The turning face of an air-driven rotary table carries a gripper or workpiece: 451 N down, 296 N up, 314 N sideways or 9.7 N m of tilt. Depths are below its top face. The load locates in a 35 H9 recess 5 mm deep and a slot for a 5 mm pin at 26.5 mm radius, and is held by eight M8 screws on a 55 mm circle. Below, a bearing of 35 mm bore and 41 mm inner-ring diameter spans 14 to 24 mm. The driving shaft has a 39.5 mm collar under the inner ring, and its 35 mm head fills the bearing's bore up to 19 mm, with six M6 threads on a 23 mm circle and a 4 mm dowel at 13.5 mm radius, standing out 3.5 mm. A fixed ring with a 50 mm opening has its top at 12.5 mm. An 8 mm hose bundle passes through the centre, and the rim should show the angle. We make 3,000 a year.

Turning from 6061-T6 bar cuts the hub and its shoulder in one chucking, so the table runs true on the bearing. The holes, slot and scale are then milled and the part is anodised.

The hub is 34.98 mm across and enters the bearing from above. It ends 18.7 mm down, 0.3 mm short of the shaft's head, so the M6 screws pull the 39.5 mm shoulder onto the bearing's inner ring. Weight then goes straight into the bearing, and the clamped joint passes tilt on to the shaft.

The plate is 12 mm thick, which gives the M8 threads 1.5 diameters and leaves 0.5 mm over the fixed ring. Below the 35 mm recess, a 34 mm well goes down to 11 mm. M6 heads 6 mm high finish level with the recess floor, clear of the load's spigot, and 7.7 mm of metal stays beneath them.

The centre hole is 10 mm, with its upper edge broken for the hoses. The rim has 72 ticks, 5° apart, which run out at its lower edge.

CAD program (build123d, mm):

```python
"""Table. Its origin is the middle of the top face."""

from build123d import *

SLOT_W, SLOT_L, SLOT_DEPTH = 5, 7, 5.5  # H9 slot for a 5 mm locating pin
UPPER_ID = 35
UPPER_W = 10
UPPER_Z = 42
TABLE_D, TABLE_T, TABLE_TOP, TABLE_EDGE, BREAK = 75, 12, 66, 1, 0.5
RECESS_D, RECESS_DEPTH, WELL_D, WELL_DEPTH, THROUGH_D = 35, 5, 34, 11, 10  # recess H9
LOAD_M, LOAD_HOLES, LOAD_PCD = 8, 8, 55
TABLE_SLOT_R, TABLE_SLOT_ANGLE = 26.5, 22.5
TICKS, TICK_D, TICK_L, TICK_DEPTH = 72, 1.5, 3, 0.15
TABLE_SCREWS = 6
TABLE_PCD = 23
TABLE_START = 30
TABLE_HOLE = 6.6
BOSS_D, BOSS_H, SHOULDER_D, HUB_D, JOINT_Z = 46, 1.5, 39.5, UPPER_ID - 0.02, 47  # hub and shaft head share the bearing's bore
HUB_Z = JOINT_Z + 0.3  # the hub ends short of the head, so that the screws clamp the inner ring between shoulder and collar
DOWEL_D = 4
DOWEL_R = 13.5
DOWEL_HOLE_DEPTH = 4.2
DOWEL_SLIP = DOWEL_D + 0.02
HANGING = (Align.CENTER, Align.CENTER, Align.MAX)


def pin_slot():
    with BuildSketch(mode=Mode.PRIVATE) as slot:
        SlotOverall(SLOT_L, SLOT_W)
    return slot.sketch


with BuildPart() as table:
    Cylinder(TABLE_D / 2, TABLE_T, align=HANGING)
    chamfer(table.edges().sort_by(Axis.Z)[0], BREAK)
    Cylinder(BOSS_D / 2, TABLE_T + BOSS_H, align=HANGING)
    Cylinder(SHOULDER_D / 2, TABLE_TOP - UPPER_Z - UPPER_W, align=HANGING)
    Cylinder(HUB_D / 2, TABLE_TOP - HUB_Z, align=HANGING)
    chamfer(table.edges().sort_by(Axis.Z)[0], BREAK)
    Hole(RECESS_D / 2, RECESS_DEPTH)
    chamfer(table.edges().group_by(Axis.Z)[-1], TABLE_EDGE)
    Hole(WELL_D / 2, WELL_DEPTH)
    with Locations((0, 0, -WELL_DEPTH)):
        CounterSinkHole(THROUGH_D / 2, THROUGH_D / 2 + BREAK, counter_sink_angle=90)
    with PolarLocations(LOAD_PCD / 2, LOAD_HOLES):
        Hole(LOAD_M / 2)
    with PolarLocations(TABLE_PCD / 2, TABLE_SCREWS, TABLE_START):
        Hole(TABLE_HOLE / 2)
    with Locations((DOWEL_R, 0, HUB_Z - TABLE_TOP)):
        Hole(DOWEL_SLIP / 2, DOWEL_HOLE_DEPTH)
    with BuildSketch(), PolarLocations(TABLE_SLOT_R, 1, TABLE_SLOT_ANGLE):
        add(pin_slot())
    extrude(amount=-SLOT_DEPTH, mode=Mode.SUBTRACT)
    with Locations((0, 0, -TABLE_T)), PolarLocations((TABLE_D + TICK_D) / 2 - TICK_DEPTH, TICKS):
        Hole(TICK_D / 2, TICK_L)

result = table.part
```
